This part closes a test chamber over a remote control and seals it. Positions are in mm from the centre of its sealing face.

- The chamber's block below has a flat face, 95 x 72. A rubber ring stands 0.6 proud of it, with its centre line on 84.5 x 29 and 9 mm corners.
- The remote stands 9 above that face. It is 20 thick and, with its loop, 69 long in a pocket 75 long. It can stand 0.5 off to either side.
- The lid itself may arrive 0.5 off to the side.
- Air at 50 kPa inside must not escape. Little spare volume is wanted.
- A carrier plate, 95 x 50, presses from above with up to 785 N. Its M6 screws come down at (0, ±17) and reach 10.5 into the lid. Its 5.1 dowel holes, 9 deep, are at (−40, −16) and (40, 16).
- Forty a year, dry factory.

The remote's top needs a recess, and every extra millimetre in it is air that dulls the test. I make it 9.5 mm deep, 0.5 mm over the remote, and 75 mm long like the pocket.

Across, the two errors of 0.5 mm add up to 1 mm, so the recess is 22 mm wide. A 1 mm chamfer round its mouth guides in a remote that stands at the limit. The mouth then ends 12 mm from the middle, 2.5 mm inside the ring's centre line, so the ring always meets a flat face.

A through hole would be a leak path. The M6 holes are therefore blind: 15.5 mm deep plus the drill's point, in a block of 26 mm. They stand outside the recess. Two dowels are pressed 8 mm into the top.

It is milled from aluminium flat bar, with sealing face and recess cut in one set-up.

The model, in build123d:

```python
"""Lid."""

import math
from collections import namedtuple
from build123d import *

Thread = namedtuple("Thread", "d pitch core clear head key counterbore", defaults=(0, 0, 0, 0))
M6 = Thread(6, 1, 5, 6.6, 10, 5, 11)
DOWEL_L = 16
DOWEL_TIGHT = 4.98
DOWEL_PILOT = 4.8
DOWEL_SEAT = DOWEL_L / 2
EDGE, CORNER, LEAD_IN = 0.5, 1, 0.3  # chamfer and corner radius of milled blocks; chamfer of hole mouths
SEAT_REAM = DOWEL_SEAT - EDGE  # the dowel's chamfer lies below the reamed part
POINT = math.tan(math.radians(31))  # height of a 118 degree drill point over its radius
NEST_W = 95
POCKET_L = 75
POCKET_R = 5
LID_W = NEST_W
LID_D = 50
LID_H = 26
LID_BEVEL = 2.5
LID_SCREWS, LID_TAP, LID_DRILL = 34, 12.5, 15.5
LID_DOWELS = [(-40, -16), (40, 16)]
RECESS_W, RECESS_DEPTH, RECESS_LEAD = 22, 9.5, 1  # clears the remote by 1 at each side and 0.5 above, and its mouth by 2
UP = (Align.CENTER, Align.CENTER, Align.MIN)
DOWN = (Align.CENTER, Align.CENTER, Align.MAX)
CUT = Mode.SUBTRACT


def pair(pitch, middle=0):
    return middle - pitch / 2, middle + pitch / 2


def on_top(spots, z):
    return Locations(*[(x, y, z) for x, y in spots])


def drilled(d, depth):
    """A blind hole that ends in the drill's point."""
    with Locations((0, 0, -depth)):
        Cylinder(d / 2, depth, align=UP, mode=CUT)
        Cone(0, d / 2, d / 2 * POINT, align=DOWN, mode=CUT)


def chamfered(d, depth):
    CounterSinkHole(d / 2, d / 2 + LEAD_IN, depth, 90)


def tapped(thread, depth, drill):
    chamfered(thread.d, depth)
    drilled(thread.core, drill)


def seated():
    """A press fit for a dowel, with a floor to stop on."""
    chamfered(DOWEL_TIGHT, SEAT_REAM)
    Hole(DOWEL_PILOT / 2, DOWEL_SEAT)


def rim(part, end):
    """The outer edges of the top (-1) or bottom (0) face."""
    return part.faces().sort_by(Axis.Z)[end].outer_wire().edges()


def mouth(part, end):
    """The edges of the openings in the top (-1) or bottom (0) face."""
    return [edge for wire in part.faces().sort_by(Axis.Z)[end].inner_wires() for edge in wire.edges()]


with BuildPart() as lid:
    with BuildSketch():
        RectangleRounded(LID_W, LID_D, CORNER)
    extrude(amount=LID_H)
    with BuildSketch():
        RectangleRounded(POCKET_L, RECESS_W, POCKET_R)
    extrude(amount=RECESS_DEPTH, mode=CUT)
    chamfer(mouth(lid, 0), RECESS_LEAD)
    chamfer(rim(lid, 0) + rim(lid, -1), EDGE)
    with BuildSketch(Plane.YZ):
        with Locations(*[(y, LID_H) for y in pair(LID_D)]):
            RegularPolygon(LID_BEVEL, 4)
    extrude(amount=LID_W / 2, both=True, mode=CUT)
    with on_top([(0, y) for y in pair(LID_SCREWS)], LID_H):  # blind, so that they cannot leak
        tapped(M6, LID_TAP, LID_DRILL)
    with on_top(LID_DOWELS, LID_H):
        seated()

result = lid.part
```
